We need a shelf on each side of a pallet mover's chassis to hold a sprung swivel caster, 400 a year. One piece should serve both sides.

Right side, x from the truck's centreline, y from the rear wall's back face, forward negative:

- The caster hangs below, centred at (272, -176), on four M8 screws, 80 apart in x and 60 in y. The screws are 20 long and pass its 8 plate and two 2 mm shims, which come out as the drive tyre wears.
- A 17 kg battery stands flat on top, from x 237 to 352, with its back against the wall's front face.
- Welded to a side member with its face at x 212.5, y -178 to -12, and to the wall's front face, y -12, from x 236 outward.
- A lift link swings past the side member out to x 235, from y -119 to the wall.
- Shell inside: x 363, rounding inward at radius 80 from y -180.

The caster pushes up with at most 790 N.

The load is small, so the screws settle the thickness. With both shims out, a 20 mm screw reaches 12 past the caster's plate. A 12 mm shelf tapped right through takes all of that, but the screw then ends flush under the battery only at nominal sizes: a screw 0.4 long in a plate 0.5 thin would stand 0.9 into it. So when the second shim comes out, a 1.6 mm washer must go under each screw's head; the screw then ends 1.6 below the shelf's top, and 10.4 mm of thread holds. With both shims in, 8 mm of thread still holds.

I laser cut it from S355, which welds to the chassis, then drill and tap it. The outline is flat and tapped through, so the left shelf is the same piece turned over.

It meets the side member from y -128 forward and the wall from x 236 to 357. Between them a notch leaves the link free, with 9 in front of it. The outer edge stays 6 from the shell, and the front corner is cut back to follow the shell's curve. The seam to the wall goes underneath, because a fillet on top would hold the battery up.

The model, in CadQuery:

```python
"""Caster shelf."""

import cadquery as cq

HALF_WIDTH = 365
SKIN = 2
WALL = 12
SHELF = 12
WEB = 25
CASTER_SHELF_FRONT = -222
CASTER_SHELF_NOTCH = (236, -128)
CASTER_AT = (272, -176)
CASTER_BOLTS = (80, 60)
FORK_X = 200
REAR = -WALL

inner, outer = FORK_X + WEB / 2, HALF_WIDTH - SKIN - 6

shelf = (
    cq.Workplane("XY")
    .polyline([
        (inner, CASTER_SHELF_FRONT),
        (outer - 20, CASTER_SHELF_FRONT),
        (outer, CASTER_AT[1]),
        (outer, REAR),
        (CASTER_SHELF_NOTCH[0], REAR),
        CASTER_SHELF_NOTCH,
        (inner, CASTER_SHELF_NOTCH[1]),
    ])
    .close()
    .extrude(SHELF / 2, both=True)
)

for corner, radius in [
    ((inner, CASTER_SHELF_FRONT), 6),
    ((outer - 20, CASTER_SHELF_FRONT), 20),
    ((outer, CASTER_AT[1]), 40),
    (CASTER_SHELF_NOTCH, 6),
]:
    shelf = shelf.edges("|Z").edges(cq.selectors.NearestToPointSelector((*corner, 0))).fillet(radius)

bolts = (
    cq.Workplane("XY", origin=(*CASTER_AT, 0))
    .rarray(*CASTER_BOLTS, 2, 2)
    .circle(8 / 2)
    .extrude(SHELF / 2, both=True)
)

result = shelf.cut(bolts)
```
